Sound from the robot's two chest speakers must reach the grilles in its side walls and not the inside of the body. Design the piece that leads it there; we need 400 a year, and one shape should serve both sides.

Datum: the speaker's axis, where it meets the face of its bracket, with x fore and aft and z outward. The speaker has a 78 mm square flange, 2 thick, and a round rim of 72 mm that stands 4 mm out. Four M3 screws at (±31, ±31) go through your piece and the flange into the bracket. The body wall's inner face is 22 mm out on the axis. It curves back about 7 mm at 60 fore and aft, and leans in by about 1 in 8 toward the top. The grille is about 60 high and longer than 120. A foam strip, 9 wide and 5 thick, goes between you and the wall, pressed to 3.7. No load but vibration.

The outer end has to follow a wall that curves one way and leans the other, so I print it in PA12 nylon powder. 400 a year would hardly pay for a mould.

A 2 mm base plate lies on the speaker's flange and shares its four screws. Its round hole is 72.5 mm, so it drops over the speaker's rim and centres itself. From there a 2 mm wall encloses a bore 120 long and 74 high, with 25 mm corners. That opens the speaker to a wide part of the grille and still leaves the flange's screws inside, where a driver reaches them before the body goes on.

At the outer end the wall turns into a lip that reaches 9 mm beyond the bore, as wide as the foam strip. The lip runs parallel to the body wall on the robot's left side, 3.7 mm away from it, so the foam is pressed by about a quarter all round and takes up small errors in the body's position. On the right side the same piece sits turned end for end, and the body curves in slightly more behind the axis than ahead of it. The gap there is about 3.3 mm at the rear end and 4.1 at the front, so the foam is pressed by about a third and a sixth, and still touches all round.

The model, in CadQuery:

```python
"""Speaker duct."""

import math
import cadquery as cq

ROWS = [(80, 279, 279, 279), (150, 278, 278, 278), (215, 274, 276, 274), (330, 255, 273, 258), (420, 236, 270, 244), (500, 228, 267, 238), (600, 230, 262, 238),
        (700, 234, 252, 241), (780, 233, 231, 238), (850, 213, 188, 216), (900, 166, 141, 172), (935, 101, 85, 106), (953, 0, 0, 0)]
WALL = 3
PLATE_T = 3
SHELF_Z = 390
SHELF_TOP = SHELF_Z + PLATE_T
SPEAKER_X = 208
SPEAKER_UP = 50
SPEAKER_PITCH = 62
DUCT = (120, 74, 25)
DUCT_WALL = 2
SEAL_W = 9
SEAL_FITTED = 3.7
CLEAR = {3: 3.4, 4: 4.5, 5: 5.5, 6: 6.6}


def slab(w, d, r, z0, z1):
    return cq.Workplane("XY", origin=(0, 0, z0)).rect(w, d).extrude(z1 - z0).edges("|Z").fillet(r)


def meridians():
    """The side, front and back outlines, on one parameter from below the hem to the crown."""
    run = [0]
    for a, b in zip(ROWS, ROWS[1:]):
        run.append(run[-1] + math.hypot(b[0] - a[0], b[1] - a[1]))
    return [
        cq.Edge.makeSpline(
            [cq.Vector(r[k], r[0]) for r in ROWS],
            tangents=[cq.Vector(0, run[-1]), cq.Vector(-run[-1] * ROWS[-2][k] / ROWS[-2][1], 0)],
            parameters=[s / run[-1] for s in run],
            scale=False,
        )
        for k in (1, 2, 3)
    ]


MERIDIANS = meridians()


def skin_point(t, turn):
    side, front, back = (m.positionAt(t, mode="parameter") for m in MERIDIANS)
    s = math.sin(turn)
    return cq.Vector(side.x * math.cos(turn), s * (front.x + back.x) / 2 + s * s * (back.x - front.x) / 2, side.y)


def skin_normal(t, turn, e=1e-4):
    return (skin_point(t, turn + e) - skin_point(t, turn - e)).cross(skin_point(t + e, turn) - skin_point(t - e, turn)).normalized()


def skin(inset=0, start=0, sections=30, points=24):
    """The whole body as a solid, smaller all round by the inset."""
    wires = []
    for i in range(sections):
        t = 0.988 * i / (sections - 1)
        turns = [math.radians(start) + k * math.tau / points for k in range(points)]
        ring = [skin_point(t, a) - skin_normal(t, a) * inset for a in turns]
        if i in (0, sections - 1):
            ring = [cq.Vector(p.x, p.y, ring[0].z) for p in ring]
        edge = cq.Edge.makeSpline(ring, periodic=True, parameters=list(range(points + 1)))
        wires.append(cq.Wire.assembleEdges([edge]))
    return cq.Solid.makeLoft(wires)


SPEAKER = cq.Location(cq.Plane(origin=(SPEAKER_X, 0, SHELF_TOP + SPEAKER_UP), xDir=(0, 1, 0), normal=(1, 0, 0)))


def duct_ring(wide, inset):
    """A wall round the duct's bore, from the speaker's flange out to that inset of the skin."""
    w, h, r = DUCT
    return (
        slab(w + 2 * wide, h + 2 * wide, r + wide, 2, 60)
        .cut(slab(w, h, r, 2 + DUCT_WALL, 60))
        .intersect(cq.Workplane(obj=skin(inset, 180).moved(SPEAKER.inverse)))
    )


def duct_lip(inset, t):
    return duct_ring(SEAL_W, inset).cut(cq.Workplane(obj=skin(inset + t, 180).moved(SPEAKER.inverse)))


lip = duct_lip(WALL + SEAL_FITTED, DUCT_WALL)
holes = (
    cq.Workplane("XY")
    .circle(72.5 / 2)
    .rarray(SPEAKER_PITCH, SPEAKER_PITCH, 2, 2)
    .circle(CLEAR[3] / 2)
    .extrude(4)
)

result = duct_ring(DUCT_WALL, WALL + SEAL_FITTED + DUCT_WALL / 2).union(lip).cut(holes)
```
